A robot's turret has to be stopped just past half a turn either way, by a Ø14 pin that a dog on the turret pushes sideways. This part holds the pin down on a flat iron lug and ends its travel 16.5 mm to each side of the middle. Measured from that middle, the lug has four M5 threads at ±27 mm along the travel and ±13 mm across it. The pin has a Ø22 collar that runs in a track flush with the lug's face. The dog sweeps past 13.5 mm above that face and pushes with up to 8.8 kN, which acts on the pin about 17.5 mm above the face. The place is dry but dusty, and 300 pieces are needed a year.

The part needs one accurate slot and four holes, so it is a flat piece of S355, laser cut and blackened, 70 × 40 × 6 mm.

The slot is 47 mm long, which is twice 16.5 mm plus the pin, and 14.4 mm wide, so the pin slides with 0.2 mm at each side. The collar can't pass it.

At the end of travel, 8.8 kN on 14 × 6 mm presses with about 105 MPa, well inside what S355 bears. Behind the slot's end 11.5 mm of steel remains. Four M5 screws share the push at 2.2 kN each. The push also tilts the pin, 14.5 mm above the middle of the plate's thickness. The collar then bears on the track's floor 11 mm ahead of the pin's middle. Behind the pin it lies under the open slot and catches the plate only at the slot's sides, 8.3 mm back. So it lifts the plate with about 8.8 × 14.5 / 19.3 = 6.6 kN; whether that bends it is to be tested.

Thickness is bounded from above: 6 mm of plate and a 5 mm screw head leave 2.5 mm under the dog.

CAD program (OpenSCAD, mm):

```openscad
// Stop plate.

$fn = 96;

eps = 0.01;

CLEAR_5 = 5.5;  // clearance hole for M5

STOP_SCREWS = [for (x = [124, 150], y = [-27, 27]) [x, y]];
STOP_PIN = [137, -12];
PIN_D = 14;
PIN_TRAVEL = 16.5;
PIN_PLAY = 0.2;

t = 6;
size = [70, 40];
rounding = 4;

module rounded_rectangle(size, radius) {
    offset(r = radius)
        offset(delta = -radius)
            square(size, center = true);
}

// A window along x with round ends.
module slot(length, width) {
    rounded_rectangle([length, width], width / 2 - 0.05);
}

difference() {
    linear_extrude(t)
        rounded_rectangle(size, rounding);

    // screw holes
    for (s = STOP_SCREWS)
        translate([s[1], STOP_PIN[0] - s[0], -eps])
            cylinder(d = CLEAR_5, h = t + 2 * eps);

    // window for the pin
    translate([0, 0, -eps])
        linear_extrude(t + 2 * eps)
            slot(2 * PIN_TRAVEL + PIN_D, PIN_D + 2 * PIN_PLAY);
}
```
